- Hangs a steel guard plate under the outer edge of a mower's cutting disc, from the disc's motor, and closes the side above the plate.
- Datum: the disc's axis, at the underside of the blades.
- Motor: three bosses on a 22 mm radius, 120° apart, one of them pointing away from the guard, faces 24 mm up, with pilots for 3.9 mm tapping screws. Between them the motor's nose, 32.4 mm across, reaches down to 23 mm up.
- Turning parts: a hub 32 mm across from 14 to 21 mm up; a disc whose top is 14 mm up near the hub and falls outward; blade tips that reach 100.2 mm.
- Guard: 2 mm thick, top face 4 mm below the datum, two screw holes 109.5 mm out and 38 mm to each side, for 2.9 x 9.5 mm tapping screws from below.
- The housing's wall is 118 mm out.
- If the mower drops onto a stone, the guard is pushed up with 90 N. It must not meet the blades.
- Wet clippings collect here.
- 100,000 a year.

The load acts 110 mm out, while the two outer bosses stand only 11 mm out and the third screw 33 mm behind them. That screw is pulled with 90 N × 99 / 33 = 270 N. Stiffness matters too, since the guard has only 4 mm to the blades. That points to metal, and A380 die casting forms arm, wall and bosses at once.

The arm is a 3 mm web with a skirt 3.4 mm thick that reaches 8 mm below its top. At 16 mm up, the skirt's edge still clears the disc by 2 mm. A 33.6 mm hole passes the hub and the motor's nose.

At the outer end a wall, 90 mm wide, 3.5 mm thick at its top and 2 mm at its foot, drops to the guard and closes the side. Its inner face stands 105 mm out, about 5 mm beyond the furthest blade tip. A large opening in the web lets clippings fall through. The guard's bosses are hollowed from above by cores, and the 2.4 mm pilots are drilled right through. That does not drain them: the guard's screws fill the lowest 7.5 mm of the pilots, and water stands above. Each core must be filled with sealant before the arm is mounted.

The part in CadQuery (millimetres):

```python
"""Guard arm."""

import math
import cadquery as cq

BIG_CLEAR = 4.4
SMALL_BOSS = 5.8
HUB_D = 32
GUARD_TOP = -4
GUARD_SCREW = (109.5, 38)
ARM_TOP, ARM_WEB, ARM_SKIRT, ARM_SCREWS = 24, 3, 16, (22, 3, 60)  # its screws: radius, count, first angle
ARM_HUB_R, ARM_WALL, ARM_HALF = 30.5, (105, 108.5), 45
ARM_RIM, ARM_DRAFT, ARM_GATE, ARM_BOSS_CORE = 3.4, 1.5, 9, (4, 12)  # the skirt's thickness; the gate's width; d and depth of the core in each boss
GUARD_PILOT = 2.4


def tan(degrees):
    return math.tan(math.radians(degrees))


def polar(r, degrees):
    return r * math.cos(math.radians(degrees)), r * math.sin(math.radians(degrees))


def ring_of(r, count, first=0):
    return [polar(r, first + 360 * k / count) for k in range(count)]


def outline(corners, z):
    """A wire at z with straight sides through corners (x, y) or (x, y, radius)."""
    points, turns = [cq.Vector(c[0], c[1], z) for c in corners], []
    for k, (corner, p) in enumerate(zip(corners, points)):
        if len(corner) < 3 or not corner[2]:
            turns.append([p])
            continue
        a, b = (points[k - 1] - p).normalized(), (points[(k + 1) % len(points)] - p).normalized()
        half = math.acos(a.dot(b)) / 2
        run = corner[2] / math.tan(half)
        turns.append([p + a * run, p + (a + b).normalized() * (corner[2] * (1 / math.sin(half) - 1)), p + b * run])
    edges = []
    for turn, following in zip(turns, turns[1:] + turns[:1]):
        if len(turn) == 3:
            edges.append(cq.Edge.makeThreePointArc(*turn))
        if (following[0] - turn[-1]).Length > 1e-6:
            edges.append(cq.Edge.makeLine(turn[-1], following[0]))
    return cq.Wire.assembleEdges(edges)


def inset(corners, by):
    """The corners of a counterclockwise outline drawn in by a distance."""
    points, drawn = [cq.Vector(c[0], c[1], 0) for c in corners], []
    for k, (corner, p) in enumerate(zip(corners, points)):
        a, b = (p - points[k - 1]).normalized(), (points[(k + 1) % len(points)] - p).normalized()
        q = p + cq.Vector(0, 0, 1).cross(a + b) * (by / (1 + a.dot(b)))
        radius = corner[2] if len(corner) > 2 else 0
        drawn.append((q.x, q.y, radius and max(radius - by * math.copysign(1, a.cross(b).z), 0.6)))
    return drawn


def prism(corners, z0, z1, draft):
    """An outline at z0, lofted to z1; it narrows on the way by its draft."""
    end = inset(corners, abs(z1 - z0) * tan(draft))
    return cq.Solid.makeLoft([outline(corners, z0), outline(end, z1)], True)


def post(x, y, z0, z1, d, draft):
    """A round boss or hole of diameter d at z0, which narrows toward z1 by its draft."""
    high = abs(z1 - z0)
    way = cq.Vector(0, 0, math.copysign(1, z1 - z0))
    return cq.Solid.makeCone(d / 2, d / 2 - high * tan(draft), high, cq.Vector(x, y, z0), way)


def boss(x, y, tip, root, d, draft):
    """A drafted round boss or cored hole that is d across at its tip."""
    return post(x, y, root, tip, d + 2 * abs(tip - root) * tan(draft), draft)


def guard_screws():
    return [(GUARD_SCREW[0], way * GUARD_SCREW[1]) for way in (1, -1)]


def arm_cores():
    """They hollow the bosses of the guard's screws from above."""
    d, depth = ARM_BOSS_CORE
    return [post(x, y, ARM_TOP, ARM_TOP - depth, d, 2.5) for x, y in guard_screws()]


def guard_arm_casting():
    """Its end is a wall that closes the side above the guard."""
    r, (inner, outer), under_web = ARM_HUB_R, ARM_WALL, ARM_TOP - ARM_WEB
    plan = [(-r, -r, r - 0.5), (r / 2, -r), (outer, -ARM_HALF, 3), (outer, ARM_HALF, 3), (r / 2, r), (-r, r, r - 0.5)]
    hollow = inset([(x + 2 * (x == outer), y, max([*r, 4.5])) for x, y, *r in plan], ARM_RIM)  # it ends inside the wall
    pocket = (
        cq.Workplane(obj=outline(hollow, ARM_SKIRT - 1))
        .toPending()
        .extrude(under_web - ARM_SKIRT + 1, taper=2 * ARM_DRAFT)
        .faces(">Z")
        .edges()
        .fillet(1)
    )
    wall = cq.Workplane(obj=prism(plan, ARM_TOP, GUARD_TOP, ARM_DRAFT)).intersect(
        prism([(inner, -60), (outer + 5, -60), (outer + 5, 60), (inner, 60)], ARM_TOP, GUARD_TOP, ARM_DRAFT)
    )
    arm = (
        cq.Workplane(obj=prism(plan, ARM_TOP, ARM_SKIRT, ARM_DRAFT))
        .cut(pocket)
        .union(wall)
        .edges(cq.selectors.NearestToPointSelector((inner, 0, under_web)))
        .fillet(0.8)
    )

    # The flat on the round rim where the casting's gate is trimmed off
    gate_pad = cq.Workplane(origin=(-r - 0.05, 0, under_web)).box(1.55, ARM_GATE, ARM_WEB, centered=(False, True, False))
    arm = arm.union(gate_pad)
    for x, y in guard_screws():
        arm = arm.union(boss(x, y, GUARD_TOP, ARM_TOP, SMALL_BOSS, ARM_DRAFT))

    window = [(45, -18, 5), (inner - 10, -30, 5), (inner - 10, 30, 5), (45, 18, 5)]  # clippings fall through
    arm = arm.cut(cq.Workplane(obj=outline(window, under_web - 1)).toPending().extrude(ARM_WEB + 2, taper=2))
    for x, y, d in [(0, 0, HUB_D + 1.6), *[(*s, BIG_CLEAR) for s in ring_of(*ARM_SCREWS)]]:
        arm = arm.cut(boss(x, y, ARM_TOP, under_web - 0.5, d, 2))
    for core in arm_cores():
        arm = arm.cut(core)
    return arm


pilots = (
    cq.Workplane(origin=(0, 0, GUARD_TOP))
    .pushPoints(guard_screws())
    .circle(GUARD_PILOT / 2)
    .extrude(ARM_TOP - GUARD_TOP)
)
arm = guard_arm_casting().cut(pilots)  # through to the cores; the guard's screws plug them from below

result = arm
```
